Between two ports of an SFP+ cage, 14.25 mm apart, stands a wall that may be only 0.25 thick; with x from the mouths and z from the roof's outside, it fits between the 0.25 roof, a rear plate at x = 48.55 and a floor plate at z = 9.2 to 9.45 that runs to x = 30, and it must tie all three together. A 0.05 thick EMI spring lies on the floor's underside up to x = 9.25, and the wall must hold that too. Below lies a host board at z = 9.75, with 1.05 plated holes at x = 11.575, 21.575, 31.575, 39.075 and 44.075 (up to 26 N each, no solder) and a 0.95 guide hole at 34.375. Above the roof it holds down a 0.2 thick spring frame, the clip of the modules' heat sinks, outer face at z = -1.95, that slides 1 mm rearward into place and pulls up to 15 N at each of x = 13.6 and 44.2; it also nudges out one port's module, whose rear stops at x = 47.5, over a connector that fills z above 4.35. Yearly need: 200,000.

At 0.25 thick the wall has to be sheet, and its pins and arm have to spring, so it is stamped from phosphor bronze in a progressive die and nickel plated.

Flush tabs enter the roof, rear plate and floor for laser welding. Three more tabs stay straight until the floor and the EMI spring are on, then fold over them: one at x = 8.5, set 0.05 nearer the host board for the spring, and a pair round 24.5 that fold opposite ways.

Five pins with eyes 1.25 wide close into the plated holes. The push of 26 N alone puts 190 MPa in their two beams, about 0.27 wide at the narrowest. Closing by 0.2 also bends them past yield, as is usual for such pins, and the spring that is left grips the hole.

Two hooks open to the front, so the frame slides under them, and a tooth between them stops it from sliding back out. At 15 N a hook's 1.2 wide stem sees about 300 MPa, mostly from bending.

The kick-out arm is 2 wide and tapers to 1.5 towards its tip, for an even stress. It passes above the connector and gives way 1.2.

The part in CadQuery (millimetres):

```python
"""Divider A."""

import math

import cadquery as cq

PORT_W = 14
PORT_H = 8.95
LENGTH = 48.8
T, FOIL = 0.25, 0.05  # walls; EMI springs
BEND_R = 2 * T  # the least that spring bronze bears
EDGE_Z = T + PORT_H  # edge of the walls, under the bottom plate
HEIGHT = EDGE_Z + T
REAR_X = LENGTH - T
CUT_W = 0.25
THROUGH = 20  # depth of cuts that go right through
REAR_ROW = LENGTH - T / 2
ROW_A = [REAR_ROW - x for x in (37.1, 27.1, 17.1, 9.6, 4.6)]
SEAT_Z, SHOULDER_W = HEIGHT + FOIL + T, 2  # the front tabs are struck flush with the shoulders
TIP_Z, TIP_W, NECK_W = 12.5, 0.4, 0.7
EYE_Z, EYE_W, EYE_HOLE_W, EYE_HOLE_L = 10.8, 1.25, 0.65, 2  # open wherever it is wider than its hole
POST_X, POST_W, POST_Z = REAR_ROW - 14.3, 0.6, 10.9  # slim enough to find their holes
DIVIDER_A = {"pins": ROW_A, "posts": [POST_X], "pair": 24.5}
HOLE_AT, HOLE_D = (42.8, 4.2), 1.5
PAIR_L, PAIR_TAB_W = 2.8, 0.7
FOLD_L, FOLD_Z = 1.15, HEIGHT - BEND_R  # reach of a folded tab, its root
FRONT_TAB_X, FRONT_TAB_W = 8.5, 0.9
REAR_TAB_Z, REAR_TAB_W = 5.85, 3.4
NOSE_TAB_X, TOP_TAB_X, TAB_W = 3, (8, 21, 37), 2  # laser welded flush in their slots
KICK_ROOT, KICK_Z, KICK_W = 47, 2.45, 2
KICK_CREST_X, KICK_CREST_Y = 46.4, 9.6  # a stroke of 1.2, which this bronze springs back from
KICK_PATH = [(KICK_ROOT, 0), (48.2, 0), (48.2, 1.3), (KICK_CREST_X, KICK_CREST_Y), (46.7, 10.8)]
KICK_RADII = [0.75, 0.75, 2]
KICK_SLANT_Y, KICK_TIP_Z, KICK_TIP_W = (2, 7), 1.15, 1.5  # it tapers toward the cover for an even stress
PLATE_L = 30
SINK_X = 28.9
BASE_T = 1
MODULE_H, RIDE = 8.55, 0.35  # a module lifts the sink by RIDE, give or take 0.3
LIFT = PORT_H - MODULE_H + RIDE  # the clip stops it where the pad is flush with the roof
CLIP_T = 0.2
CLIP_Z = -(BASE_T + LIFT + CLIP_T / 2)  # middle of the frame
HOOK_X, HOOK_W, HOOK_NOSE, HOOK_H = (13.6, 44.2), 1.2, 0.9, 1.5
TOOTH_W = 2
TOOTH_CATCH = 0.7


def patch(u0, u1, v0, v1):
    """A rectangle of sheet given by its limits in x and z."""
    return cq.Workplane(origin=((u0 + u1) / 2, 0, (v0 + v1) / 2)).box(u1 - u0, T, v1 - v0)


def bent_strip(plane, path, radii, thickness=T):
    """Section of a strip whose middle follows the path, with these inside radii."""
    points = [cq.Vector(*p) for p in path]
    ways = [(b - a).normalized() for a, b in zip(points, points[1:])]
    sides = [cq.Vector(-way.y, way.x) * (thickness / 2) for way in ways]
    bends = []  # where the middle enters and leaves each bend, and the offsets to its side there
    for i, r in enumerate(radii):
        reach = (r + thickness / 2) * math.tan(ways[i].getAngle(ways[i + 1]) / 2)
        corner = points[i + 1]
        bends.append((corner - ways[i] * reach, corner + ways[i + 1] * reach, sides[i], sides[i + 1]))

    def xy(v):
        return v.x, v.y

    strip = plane.moveTo(*xy(points[0] + sides[0]))
    for start, end, side0, side1 in bends:
        strip = strip.lineTo(*xy(start + side0)).tangentArcPoint(xy(end + side1), relative=False)
    strip = strip.lineTo(*xy(points[-1] + sides[-1])).lineTo(*xy(points[-1] - sides[-1]))
    for start, end, side0, side1 in reversed(bends):
        strip = strip.lineTo(*xy(end - side1)).tangentArcPoint(xy(start - side0), relative=False)
    return strip.lineTo(*xy(points[0] - sides[0])).close()


def add_legs(wall, pins, posts, flush):
    """What stands on a wall's edge. Shoulders seat on the host board, or lie flush in the bottom plate."""
    foot = EDGE_Z - BEND_R
    pin = (
        cq.Workplane("XZ")
        .moveTo(-NECK_W / 2, foot)
        .lineTo(NECK_W / 2, foot)
        .lineTo(NECK_W / 2, SEAT_Z)
        .threePointArc((EYE_W / 2, EYE_Z), (TIP_W / 2, TIP_Z - TIP_W))
        .lineTo(TIP_W / 2, TIP_Z - TIP_W / 2)
        .threePointArc((0, TIP_Z), (-TIP_W / 2, TIP_Z - TIP_W / 2))
        .lineTo(-TIP_W / 2, TIP_Z - TIP_W)
        .threePointArc((-EYE_W / 2, EYE_Z), (-NECK_W / 2, SEAT_Z))
        .close()
        .moveTo(0, EYE_Z)
        .ellipse(EYE_HOLE_W / 2, EYE_HOLE_L / 2)
        .extrude(T / 2, both=True)
    )
    for u in pins:
        wall = wall.union(patch(u - SHOULDER_W / 2, u + SHOULDER_W / 2, foot, HEIGHT if u in flush else SEAT_Z))
        wall = wall.union(pin.translate((u, 0, 0)))
    for u in posts:
        post = patch(u - POST_W / 2, u + POST_W / 2, foot, POST_Z)
        wall = wall.union(post.edges("|Y and >Z").fillet(POST_W / 3))
    return wall


def through_plate(pins):
    return [x for x in pins if x < PLATE_L]


def kick_notch():
    return patch(KICK_ROOT, LENGTH, KICK_Z - KICK_W / 2 - CUT_W, KICK_Z + KICK_W / 2 + CUT_W)


def kick_spring():
    widths = [(-T, KICK_Z, KICK_W), (KICK_SLANT_Y[0], KICK_Z, KICK_W),
              (KICK_SLANT_Y[1], KICK_TIP_Z, KICK_TIP_W), (PORT_W, KICK_TIP_Z, KICK_TIP_W)]
    outline = [(y, z - w / 2) for y, z, w in widths] + [(y, z + w / 2) for y, z, w in widths[::-1]]
    blank = cq.Workplane("YZ").polyline(outline).close().extrude(LENGTH)
    return bent_strip(cq.Workplane("XY"), KICK_PATH, KICK_RADII).extrude(THROUGH, both=True).intersect(blank)


def folded_tabs(pattern):
    """Each tab of a divider that is folded over the bottom plate: x, width, way, and the face it lies on."""
    reach = (PAIR_L - PAIR_TAB_W) / 2
    return [(FRONT_TAB_X, FRONT_TAB_W, -1, HEIGHT + FOIL),
            (pattern["pair"] - reach, PAIR_TAB_W, -1, HEIGHT),
            (pattern["pair"] + reach, PAIR_TAB_W, 1, HEIGHT)]


def add_clip_hooks(wall):
    """Two hooks that open to the front, and the tooth that keeps the clip from sliding out of them."""
    z = CLIP_Z - CLIP_T / 2
    hook = (
        cq.Workplane("XZ")
        .polyline([(0, T), (0, z), (T - HOOK_NOSE, z), (-HOOK_NOSE, z - T), (-HOOK_NOSE, z - HOOK_H),
                   (HOOK_W, z - HOOK_H), (HOOK_W, T)])
        .close()
        .extrude(T / 2, both=True)
    )
    for x in HOOK_X:
        wall = wall.union(hook.translate((x, 0, 0)))
    return wall.union(patch(SINK_X - TOOTH_W / 2, SINK_X + TOOTH_W / 2, z + CLIP_T - TOOTH_CATCH, T))


def divider_wall(pattern):
    """The flat of a divider, with room for its folded tabs."""
    wall = patch(0, REAR_X, T, EDGE_Z)
    for x, width, _, _ in folded_tabs(pattern):
        wall = wall.cut(patch(x - width / 2 - CUT_W, x + width / 2 + CUT_W, FOLD_Z, EDGE_Z))
    wall = add_legs(wall, pattern["pins"], pattern["posts"], flush=through_plate(pattern["pins"]))
    wall = wall.union(patch(NOSE_TAB_X - TAB_W / 2, NOSE_TAB_X + TAB_W / 2, 0, HEIGHT))
    for x in TOP_TAB_X:
        wall = wall.union(patch(x - TAB_W / 2, x + TAB_W / 2, 0, T))
    wall = wall.union(patch(REAR_X, LENGTH, REAR_TAB_Z - REAR_TAB_W / 2, REAR_TAB_Z + REAR_TAB_W / 2))
    wall = add_clip_hooks(wall)
    wall = wall.cut(kick_notch())
    return wall.cut(cq.Workplane("XZ").moveTo(*HOLE_AT).circle(HOLE_D / 2).extrude(THROUGH, both=True))


pattern = DIVIDER_A

wall = divider_wall(pattern).union(kick_spring())
for x, width, way, z in folded_tabs(pattern):
    path = [(0, FOLD_Z - T), (0, z + T / 2), (way * FOLD_L, z + T / 2)]
    fold = bent_strip(cq.Workplane("YZ", origin=(x, 0, 0)), path, [BEND_R])
    wall = wall.union(fold.extrude(width / 2, both=True))

result = wall
```
